This piece carries current from a heat sink into a clamped silicon chip and heat the other way, and closes the bottom of a gas-tight case. Heights are from the heat sink's face.

- Heat sink: M20 x 1.5 hole, 20 mm deep, in a flat seat 50 mm across; tightened to 30 N m, greased, with a 41 mm spanner.
- Chip stack: 22 mm across, pressed down with 3.1 kN on a flat face at 13 mm.
- A thin sealing ring, bore 23.6 mm, has its underside at 10.4 mm. It must flex freely outside 27 mm diameter.
- A steel tube of the same bore stands on that ring and pulls up with 3.1 kN. Both are sealed to this piece in a furnace at 850 °C.
- 250 A rms and 250 W pass through; the seating face is at 80 °C.
- 30,000 a year.

Heat and current call for copper, but 30 N m puts about 43 MPa on the stud, near the yield of copper left soft by an 850 °C furnace. CuCr1Zr can be quenched from that heat and aged to recover part of its strength, which is enough for 43 MPa; full strength needs a quench from about 980 °C, which would melt the braze. At 30,000 a year I cold form the blank, trim the hexagon and turn the rest.

The hexagon is 41 mm across flats and 10 mm thick, its corners turned to 46 mm. The seating face is 40 mm across. The stud is 15 mm long, with a 3 mm relief at its root so that the thread runs out before the face.

On top, a 23.4 mm register centres ring and tube with 0.1 mm a side. The braze land ends at 27 mm diameter and stands 0.4 mm above the hexagon, which leaves the ring free beyond it. The 22 mm seat has a small central dimple where the facing cut runs out.

CAD program (OpenSCAD, mm):

```openscad
// Base.

$fn = 180;

STUD_D = 20;
STUD_L = 15;
STUD_CHAMFER = 1.2;
CENTRE_D = 3;
RELIEF_D = 17.7;
RELIEF_W = 3;
HEX_AF = 41;
HEX_D = 46;
HEX_H = 10;
FACE_D = 40;
HEX_CHAMFERS = [for (angle = [30, 15]) (HEX_D - FACE_D) / 2 * tan(angle)];
SEAT_D = 22;
SEAT_Z = 13;
DIMPLE_D = 1.5;  // the cut that faces the seat runs out into the dimple
REGISTER_Z = 12.5;
LAND_D = 27;
LAND_Z = 10.4;
PLAY = 0.2;
EDGE = 0.3;
RETAINER_D = 26;
RETAINER_T = 1.2;
RETAINER_BORE = RETAINER_D - 2 * RETAINER_T;
PILOT_D = RETAINER_BORE - PLAY;  // the register; the retainer is the steel tube

stud = STUD_D / 2;
relief = RELIEF_D / 2;
eps = 0.01;

module turned() {
    rotate_extrude()
        polygon([
            [0, CENTRE_D / 2 - STUD_L],
            [CENTRE_D / 2, -STUD_L],
            [stud - STUD_CHAMFER, -STUD_L],
            [stud, STUD_CHAMFER - STUD_L],
            [stud, -RELIEF_W],
            [relief, -RELIEF_W],
            [relief, 0],
            [FACE_D / 2, 0],
            [HEX_D / 2, HEX_CHAMFERS[0]],
            [HEX_D / 2, HEX_H - HEX_CHAMFERS[1]],
            [FACE_D / 2, HEX_H],
            [LAND_D / 2, HEX_H],
            [LAND_D / 2, LAND_Z],
            [PILOT_D / 2, LAND_Z],
            [PILOT_D / 2, REGISTER_Z],
            [SEAT_D / 2, REGISTER_Z],
            [SEAT_D / 2, SEAT_Z - EDGE],
            [SEAT_D / 2 - EDGE, SEAT_Z],
            [DIMPLE_D / 2, SEAT_Z],
            [0, SEAT_Z - DIMPLE_D / 2]
        ]);
}

module hexagon() {
    cylinder(h = 2 * (STUD_L + eps), d = HEX_AF / cos(30), center = true, $fn = 6);
}

intersection() {
    turned();
    hexagon();
}
```
